This open tray is the body of a small test rover, two a year, in dry abrasive dust; it holds a 1.1 kg battery, 75 x 155 x 52 mm, lying crosswise at x 9. From the centre of its underside (x forward, y left, z up), the deck's underside is at z 140 with 5 mm foam to be squeezed by a third, and its skirts, inside faces at y ±103.4, take M3 screws at x ±135, z 107 and 127. A nose bolts to the front at x 173, y ±87, z 14, 66 and 118, and shares its cables; a right hatch (x -65 to 83) passes the battery, a left door (x -161 to 67) gives access to plugs, both z 5 to 90 with M3 screws near their edges, boards of 80 x 60 stand at (119, ±48) and (-107, -55), one of 110 x 90 at (-107, 44), and three M8 sockets and a 46 mm air outlet go through the rear. Four M3 screws from below, at x -41 and 59, y ±45, hold a cage over the battery; four more, in a 40 mm square, hold the outlet's filter, and a 6 mm breather snaps into the right wall at x 92, z 82.

The tray carries little load but needs many accurate holes, so I laser-cut it from 2 mm 5052 and fold up four walls. 5052 folds at an inner radius of 2 mm. The corners are notched 5 mm so that the folds do not run into each other. After folding, polyurethane sealant must fill each notch and run up the seam above it inside, or dust gets in there.

The rim ends at z 136.7, which leaves 3.3 mm for the 5 mm foam. The right opening is 120 x 71 mm and passes the battery end-on. On the left, two openings of 93 x 71 mm leave a 14 mm bar between them, which takes the long door's middle screws and keeps its seal pressed.

The front opening, 110 x 70 mm, lets the nose's cables through. Holes of 4.2 mm take clinch nuts and standoffs, so deck, nose, hatch, door and boards screw on without loose nuts inside.

The part in build123d (millimetres):

```python
"""Tub. Places in the constants are the rover's: x from midway between the axles, z from the ground.

The part's own origin is the centre of its underside, which lies at TUB_AT in those axes.
"""

from build123d import *

X, Y, Z = Vector(1, 0, 0), Vector(0, 1, 0), Vector(0, 0, 1)
SIDES = (1, -1)  # left, right
BELOW = (Align.CENTER, Align.CENTER, Align.MAX)
CLEAR = {2: 2.4, 2.5: 2.7, 3: 3.4, 4: 4.5, 5: 5.5, 6: 6.6}
SHEET, PLATE = 2, 3  # each is bent at an inner radius of its thickness
WIDE_HOLE = 3.6  # M3, coarse series: where two folded sheets meet
CLINCH_HOLE = 4.2  # M3 self-clinching nuts and standoffs
PORT_HOLE = 8.2
DECK_GAP = 3.3
RELIEF = 2 * SHEET + 1
BODY_REAR = -166
BODY_FRONT = 180
BODY_Y = 103
FLOOR_Z = 117
DECK_Z = 260
TUB_TOP = DECK_Z - PLATE - DECK_GAP
DECK_SCREWS = [(x, z) for x in (-128, 142) for z in (224, 244)]
HATCH_FROM, HATCH_TO, HATCH_LOW, HATCH_HIGH, HATCH_LAP = -58, 90, 122, 207, 7
HATCH_SCREWS = [(x, z) for x in (HATCH_FROM + 7, HATCH_TO - 7) for z in (HATCH_LOW + 8, (HATCH_LOW + HATCH_HIGH) / 2, HATCH_HIGH - 8)]
DOOR_FROM, DOOR_TO = -154, 74  # in the left wall, for the power board's plugs and fuses
DOOR_BAR = (DOOR_FROM + DOOR_TO) / 2  # a bar across the opening takes the door's middle screws
DOOR_SCREWS = [(x, z) for x in (DOOR_FROM + 7, DOOR_BAR, DOOR_TO - 7) for z in (HATCH_LOW + 8, HATCH_HIGH - 8)]
FAN_HOLES = 40
VENT_D = 46
LAMP_HOLE = 6
SIDE_BREATHER = (99, 199)
OUTLET, REAR_SOCKETS = (-45, 180), ((84, 210), (-84, 210), (32, 180))  # in the rear wall
BATTERY_X = 16
BATTERY_W = 75
CAGE_Y = BATTERY_W / 2 + 0.5 + SHEET
CAGE_SCREWS = [(a * (CAGE_Y + 10), b * 45) for a in SIDES for b in SIDES]
BOARD_EDGE = 4
DRIVE_BOARD, DRIVE_BOARDS = (80, 60), ((126, 48), (126, -48), (-100, -55))
POWER_BOARD, POWER_BOARD_AT = (110, 90), (-100, 44)
NOSE_SCREWS = [(s * 87, z) for s in SIDES for z in (131, 183, 235)]
NOSE_WAY = (110, 70, 185)  # opening into the tub: width, height, middle


def place(at, z=Z, x=None):
    return Plane(origin=at, z_dir=z, x_dir=x).location


def corners_of(a, b, z=0):
    return [(i * a, j * b, z) for i in SIDES for j in SIDES]


def outline(points, plane=Plane.XY):
    """A polygon; a third number rounds its corner, or chamfers it if negative."""
    if sum(a[0] * b[1] - b[0] * a[1] for a, b in zip(points, points[1:] + points[:1])) < 0:
        points = points[::-1]
    with BuildSketch(plane) as sketch:
        Polygon(*[p[:2] for p in points], align=None)
        for u, v, size in (p for p in points if len(p) == 3):
            corner = sketch.vertices().sort_by_distance((u, v, 0))[0]
            fillet(corner, size) if size > 0 else chamfer(corner, -size)
    return sketch.sketch


def panel(u0, u1, v0, v1, r, plane=Plane.XY):
    return outline([(u0, v0, r), (u1, v0, r), (u1, v1, r), (u0, v1, r)], plane)


def folded(path, t, plane):
    """The section of a bent sheet: one face follows the path, and the metal lies to its left."""
    path = [Vector(*p) for p in path]
    ways = [(b - a).normalized() for a, b in zip(path, path[1:])]
    near, far = [], []
    for p, a, b in zip(path, ways[:1] + ways, ways + ways[-1:]):
        q, turn = p + Z.cross(a + b) * (t / (1 + a.dot(b))), a.cross(b).Z
        radii = [(), ()] if abs(turn) < 1e-9 else [(2 * t,), (t,)] if turn > 0 else [(t,), (2 * t,)]
        near.append((p.X, p.Y, *radii[0]))
        far.append((q.X, q.Y, *radii[1]))
    return outline(near + far[::-1], plane)


def slab(x0, x1, y0, y1, z0, z1, mode=Mode.ADD):
    with Locations(((x0 + x1) / 2, (y0 + y1) / 2, (z0 + z1) / 2)):
        Box(abs(x1 - x0), abs(y1 - y0), abs(z1 - z0), mode=mode)


def drill(points, out, d, depth):
    """Holes that open toward out."""
    with Locations(*[place(p, out) for p in points]):
        Cylinder(d / 2, depth, align=BELOW, mode=Mode.SUBTRACT)


def pan(length, width, high):
    """A floor with four walls folded up along z; the sides close over the ends."""
    a, b, bend = length / 2, width / 2, RELIEF
    extrude(folded([(-b, high), (-b, 0), (b, 0), (b, high)], SHEET, Plane.YZ), a - bend, both=True)
    extrude(folded([(-a, high), (-a, 0), (a, 0), (a, high)], SHEET, Plane.XZ), b - bend, both=True)
    for i, j, _ in corners_of(1, 1):
        slab(i * (a - bend), i * a, j * (b - SHEET), j * b, bend, high)
        slab(i * (a - SHEET), i * a, j * (b - bend), j * (b - SHEET - 0.2), bend, high)


BODY_X, BODY_L = (BODY_FRONT + BODY_REAR) / 2, BODY_FRONT - BODY_REAR
TUB_AT = Vector(BODY_X, 0, FLOOR_Z)


def board_holes(size, at=(0, 0)):
    return [(at[0] + x, at[1] + y) for x, y, _ in corners_of(size[0] / 2 - BOARD_EDGE, size[1] / 2 - BOARD_EDGE)]


STANDOFFS = [p for at in DRIVE_BOARDS for p in board_holes(DRIVE_BOARD, at)] + board_holes(POWER_BOARD, POWER_BOARD_AT)
OUTLET_SCREWS = [(OUTLET[0] + a, OUTLET[1] + b) for a, b, _ in corners_of(FAN_HOLES / 2, FAN_HOLES / 2)]


def openings(*bars):
    """The openings in a side wall between its upright bars; x and y are the rover's x and z."""
    return [(a + HATCH_LAP, b - HATCH_LAP, HATCH_LOW + HATCH_LAP, HATCH_HIGH - HATCH_LAP, 4) for a, b in zip(bars, bars[1:])]


HATCH_WAYS, DOOR_WAYS = openings(HATCH_FROM + HATCH_LAP, HATCH_TO - HATCH_LAP), openings(DOOR_FROM + HATCH_LAP, DOOR_BAR, DOOR_TO - HATCH_LAP)

def pierce(points, out, d):
    drill([Vector(p) - TUB_AT for p in points], out, d, SHEET)

with BuildPart() as part:
    pan(BODY_L, 2 * BODY_Y, TUB_TOP - FLOOR_Z)
    for s, ways, screws in ((1, DOOR_WAYS, DOOR_SCREWS), (-1, HATCH_WAYS, HATCH_SCREWS)):
        for rear, front, low, high, r in ways:
            extrude(panel(rear - BODY_X, front - BODY_X, low - FLOOR_Z, high - FLOOR_Z, r, Plane.XZ.offset(-s * BODY_Y)), s * SHEET, mode=Mode.SUBTRACT)
        pierce([(x, s * BODY_Y, z) for x, z in DECK_SCREWS + screws], s * Y, CLINCH_HOLE)
    wide, high, middle = NOSE_WAY
    extrude(panel(-wide / 2, wide / 2, middle - high / 2 - FLOOR_Z, middle + high / 2 - FLOOR_Z, 10, Plane.YZ.offset(BODY_L / 2)), -SHEET, mode=Mode.SUBTRACT)
    pierce([(SIDE_BREATHER[0], -BODY_Y, SIDE_BREATHER[1])], -Y, LAMP_HOLE)
    pierce([(BODY_FRONT, y, z) for y, z in NOSE_SCREWS], X, CLINCH_HOLE)
    pierce([(BODY_REAR, *OUTLET)], -X, VENT_D)
    pierce([(BODY_REAR, *p) for p in OUTLET_SCREWS], -X, CLEAR[3])
    pierce([(BODY_REAR, *p) for p in REAR_SOCKETS], -X, PORT_HOLE)
    pierce([(*p, FLOOR_Z) for p in STANDOFFS], -Z, CLINCH_HOLE)
    pierce([(BATTERY_X + x, y, FLOOR_Z) for x, y in CAGE_SCREWS], -Z, WIDE_HOLE)

result = part.part
```
